- Turns directly above a steering servo's motor pinion and reduces 4:1 from one neighbour, then drives the next.
- Height 0 is the top of the fixed boss it stands on: 3.6 mm across, and 6.7 mm across from -1.6 mm down. A fixed 1.515 mm steel pin rises from it.
- Input: acetal pinion 9 mm away, 12 teeth, module 0.3, shift +0.4, teeth 0.06 mm thicker than nominal, from -3.2 to -0.65 mm high. The wheel below that pinion is 15.4 mm across and ends at -3.2 mm.
- Output: wheel on the same axis as that pinion, 48 teeth, module 0.3, shift -0.4, from 3.05 to 4.65 mm high. Under it sits its own pinion, 6.3 mm across, from -0.3 to 3.05 mm high.
- The cover's thrust face is at 5.55 mm.
- At stall: 7.3 N in, 27 N out. 650 rpm free.
- 100,000 a year, greased.

The input teeth lie below the boss that carries the gear, so it has to be a bell: a 48-tooth wheel at the bottom, a 9.5 mm step above it and a 12-tooth pinion on top. The hollow is 7.3 mm across and clears the fixed boss by 0.3 mm a side.

The pinion carries 27 N on 1.6 mm at module 0.3, which is 56 MPa before the form factor. That calls for steel, case-hardened. A hob would run into the step under the pinion, so the gear is metal injection moulded with both rows of teeth.

The wheel's teeth are 0.11 mm thin: 0.05 for backlash and 0.06 for the thicker acetal teeth.

A hub at each end lengthens the bore to 5.3 mm. The bore is moulded at 1.56 mm, too small to grind, and its 0.045 mm of play lets the gear tilt by 0.5 degrees.

The part in CadQuery (millimetres):

```python
"""Second gear. Its height 0 is the wheel's underside, 2.85 mm below the top of the fixed boss.

The heights listed here run from the servo's underside, which puts the top of that boss at 27.7.
"""

import math
import cadquery as cq

BOSS_DRAFT = 1
EDGE = 0.1
WHEEL_GAP = 0.35  # between wheels that overlap, more than their end play
STAGES = [(0.3, 10, 50, 0.4, 1), (0.3, 12, 48, 0.4, 2.2), (0.3, 12, 48, 0.4, 1.6), (0.4, 13, 42, 0.4, 3)]
PRESSURE_ANGLE, BACKLASH = 20, 0.05  # the backlash comes off the wheels
THICKER = (0, 0.06, 0, 0)  # by stage: the acetal pinion's teeth gain what its steel wheel's lose
FACES = [stage[-1] for stage in STAGES]
WHEEL_1_Z = 23.5  # undersides of the gears
WHEEL_2_Z = WHEEL_1_Z + FACES[0] + WHEEL_GAP
GEAR_3_Z = WHEEL_2_Z + FACES[1]
WHEEL_4_Z = GEAR_3_Z + WHEEL_GAP
WHEEL_3_Z = WHEEL_4_Z + FACES[3] + WHEEL_GAP
TRAIN_TOP = WHEEL_3_Z + FACES[2]
GEAR_2_TOP = 33  # a hub above its pinion lengthens the second gear's bore
PIN_BOSS_D, SPACER_D = 3.6, 3
STEEL_GEAR_BORE = 1.56  # moulded at size, and scatters by up to 0.03 either way
HOOD_BOSS_TOP = 27.7
STEP_D, STEP_TOP, HOLLOW_D, HOLLOW_TOP = 9.5, 30.2, 7.3, 28.6  # the second gear's hollow step


def lean(height, draft):
    return abs(height) * math.tan(math.radians(draft))


def polar(radius, angle):
    return radius * math.cos(angle), radius * math.sin(angle)


def turned(*points):
    """A round solid through (diameter, height) points, about an upright axis."""
    profile = [(0, points[0][1]), *[(d / 2, z) for d, z in points], (0, points[-1][1])]
    return cq.Workplane("XZ").polyline(profile).close().revolve(360, (0, 0), (0, 1))


def boss(d, tip, root, draft=BOSS_DRAFT):
    """A drafted round boss or core pin, d across at its tip."""
    return turned((d, tip), (d + 2 * lean(tip - root, draft), root))


def bore(d, bottom, top, lead):
    """A bore with a lead-in at each end."""
    return turned((d + 2 * lead, bottom), (d, bottom + lead), (d, top - lead), (d + 2 * lead, top))


def tip_radius(stage, wheel):
    module, pinion_teeth, wheel_teeth, shift, _ = STAGES[stage]
    return module * (wheel_teeth / 2 + 1 - shift if wheel else pinion_teeth / 2 + 1 + shift)


def teeth(stage, wheel, toward, z=0):
    """Involute outline with round roots. A pinion points a tooth toward its mate, and a wheel a gap."""
    module, pinion_teeth, wheel_teeth, shift, _ = STAGES[stage]
    count, shift = (wheel_teeth, -shift) if wheel else (pinion_teeth, shift)
    alpha, pitch, step = math.radians(PRESSURE_ANGLE), module * count / 2, 2 * math.pi / count
    base, tip = pitch * math.cos(alpha), tip_radius(stage, wheel)
    root = tip - 2.25 * module
    form = max(base, root + 0.25 * module)
    thickness = module * (math.pi / 2 + 2 * shift * math.tan(alpha)) + (-BACKLASH - THICKER[stage] if wheel else THICKER[stage])

    def half_angle(radius):
        roll = math.acos(base / radius)
        return thickness / (2 * pitch) + math.tan(alpha) - alpha - math.tan(roll) + roll

    radii = [form + (tip - form) * k / 4 for k in range(5)]
    first = math.radians(toward) + (step / 2 if wheel else 0)
    outline = cq.Workplane("XY", origin=(0, 0, z)).moveTo(*polar(form, first - half_angle(form)))
    for k in range(count):
        turn = first + k * step
        rising, falling = ([polar(r, turn + side * half_angle(r)) for r in radii] for side in (-1, 1))
        outline = (
            outline.spline(rising[1:], includeCurrent=True)
            .threePointArc(polar(tip, turn), falling[-1])
            .spline(falling[-2::-1], includeCurrent=True)
            .threePointArc(polar(root, turn + step / 2), polar(form, turn + step - half_angle(form)))
        )
    return outline.wire()


def make_second_gear():
    """Hollow underneath, to clear the fixed boss. A hub at each end lengthens its bore."""
    seat, hollow, step, top, hub = (z - WHEEL_2_Z for z in (HOOD_BOSS_TOP, HOLLOW_TOP, STEP_TOP, TRAIN_TOP, GEAR_2_TOP))
    return (
        teeth(1, wheel=True, toward=0)
        .extrude(FACES[1])
        .union(boss(STEP_D, step, FACES[1]))
        .union(teeth(2, wheel=False, toward=0, z=step).extrude(top - step))
        .cut(boss(HOLLOW_D, hollow, 0))
        .union(boss(PIN_BOSS_D, seat, hollow))
        .union(boss(SPACER_D, hub, top))
        .cut(bore(STEEL_GEAR_BORE, seat, hub, EDGE))
    )


result = make_second_gear()
```
